- Keeps the hoses and a thin cable of a welding robot together on a bar behind its elbow, while the arm swings them about.
- The bundle is about 30 mm across and slides through; it may pull with 100 N in any direction.
- Bar: flat top, 24 mm wide and 120 mm long. Datum: the middle of its top. M5 threads at ±38 mm along it.
- Two screw heads, 8.5 mm across and 5 mm high, stand on the bar at ±11 mm and stay there.
- Nothing limits the height.
- Spatter and dust. Needed: 400 a year.

A sideways pull is the worst case. With 100 N at the top, about 39 mm up, each leg takes half and sees 2 N m at its foot. A strip 14 mm wide and 2.66 mm thick has a section modulus of 16.5 mm³, so the stress is about 120 MPa. In 1.9 mm sheet it would be 237 MPa, just at the yield of S235.

The hoop is one laser-cut strip with six bends: two feet, two legs, and a top with sloping shoulders. Inside it is 48 mm wide and 39 mm high, so the bundle slides freely above the two screw heads. The shoulders follow a round bundle and take a little less strip than square corners would; the height stays the same.

Each foot runs out to 46 mm and has a 5.5 mm hole at 38 mm, where the screw's head is clear of the leg. The bends have an inside radius of 2.5 mm. Edges are tumbled before zinc plating, because rubber rubs on them all day.

The part in FreeCAD (millimetres):

```python
"""Cable hoop."""

import math
import FreeCAD as App
import Part
from FreeCAD import Vector

CLEAR = {3: 3.4, 4: 4.5, 5: 5.5, 6: 6.6, 8: 9, 12: 13.5, 16: 18}
STOUT = 2.66


def both(v):
    return -v, v


HOOP_SPOTS = [(0, y) for y in both(38)]


def figure(points):
    """A face through points (spot, corner radius)."""
    count, stops = len(points), []
    for k, (here, radius) in enumerate(points):
        if not radius:
            stops.append((here, None, here))
            continue
        a = (points[k - 1][0] - here).normalize()
        b = (points[(k + 1) % count][0] - here).normalize()
        half = math.acos(a.dot(b)) / 2
        reach = radius / math.tan(half)
        middle = here + (a + b).normalize() * (radius / math.sin(half) - radius)
        stops.append((here + a * reach, middle, here + b * reach))
    edges = []
    for k, (start, middle, end) in enumerate(stops):
        if middle is not None:
            edges.append(Part.Arc(start, middle, end).toShape())
        edges.append(Part.LineSegment(end, stops[(k + 1) % count][0]).toShape())
    return Part.Face(Part.Wire(edges))


def strip(path, t, r, x):
    """The section, at x, of a bent strip whose left face follows path (y, z); r is the inside radius of its bends."""
    spots, left, right = [Vector(x, y, z) for y, z in path], [], []
    ways = [(b - a).normalize() for a, b in zip(spots, spots[1:])]
    for k, spot in enumerate(spots):
        a, b = ways[max(k - 1, 0)], ways[min(k, len(ways) - 1)]
        out = spot + Vector(0, a.z + b.z, -a.y - b.y) * (t / (1 + a.dot(b)))
        turn = a.cross(b).x
        inside, outside = (0, 0) if abs(turn) < 1e-6 else (r, r + t)
        left.append((spot, inside if turn > 0 else outside))
        right.append((out, outside if turn > 0 else inside))
    return figure(right + left[::-1])


HOOP_R, HOOP_H, HOOP_W = 24, 42, 14
HOOP = [(-46, STOUT), (-HOOP_R - STOUT, STOUT), (-HOOP_R - STOUT, HOOP_H - 14), (-12, HOOP_H),
        (12, HOOP_H), (HOOP_R + STOUT, HOOP_H - 14), (HOOP_R + STOUT, STOUT), (46, STOUT)]

piece = strip(HOOP, STOUT, 2.5, -HOOP_W / 2).extrude(Vector(HOOP_W, 0, 0))
for x, y in HOOP_SPOTS:
    piece = piece.cut(Part.makeCylinder(CLEAR[5] / 2, STOUT, Vector(x, y, 0)))

result = piece
Part.show(result)
```
